- An 18 mm steel ball carries a simulator leg on its foot. This part keeps the foot on the ball when the leg is lifted.
- Datum: the ball's centre. A seat fills the socket below that level; the socket's bore is 24 mm.
- A retaining ring lies across the socket from 4.5 mm up, with an opening of about 20 mm, narrowed to 17 mm at its two lugs.
- The part is slipped on over the stud's shank, which is up to 15 mm across.
- The stud leans 11.1° any way and turns freely; the ball's surface is spherical to 7.3 mm above its centre.
- Pull: the 0.2 kg foot, jerked upward, gives about 10 N.
- Indoors, dusty, vibration to 200 Hz, no regular greasing.
- Needed: 8,000 a year.

The load is tiny, but the part rubs on steel without regular grease, so acetal suits it. At this volume it is moulded.

It is a ring 23.8 mm across and 4.2 mm high, with a spherical hollow of 18.2 mm centred on its lower face. The hollow is widest there, so the core pulls straight out. At the top the mouth has closed to 16.1 mm. That overlaps the ball by 0.9 mm all round, yet still passes over the 15 mm shank.

The height leaves 0.3 mm under the retaining ring, so the ring never squeezes the keeper onto the ball. The outside tapers by 1° for release. A small flat on one side takes the gate, and keeps its stub off the socket's wall.

The model, in CadQuery:

```python
"""Ball keeper."""

import math
import cadquery as cq

DRAFT = 1  # degrees
LEAN = math.tan(math.radians(DRAFT))
BALL_D = 18
BALL_PLAY = 0.2
SOCKET_D = 24
KEEPER_H = 4.2
GATE_FLAT = SOCKET_D / 2 - 0.7  # keeps the gate's vestige off the socket's wall

keeper_r = (SOCKET_D - BALL_PLAY) / 2

keeper = (
    cq.Workplane("XZ")
    .polyline([(0, 0), (keeper_r, 0), (keeper_r - KEEPER_H * LEAN, KEEPER_H), (0, KEEPER_H)])
    .close()
    .revolve(360, (0, 0), (0, 1))
)
ball = cq.Workplane("XY").sphere((BALL_D + BALL_PLAY) / 2)
gate = (
    cq.Workplane("XZ")
    .polyline([
        (GATE_FLAT, 0),
        (SOCKET_D, 0),
        (SOCKET_D, KEEPER_H),
        (GATE_FLAT - KEEPER_H * LEAN, KEEPER_H),
    ])
    .close()
    .extrude(SOCKET_D / 2, both=True)
)

result = keeper.cut(ball).cut(gate)
```
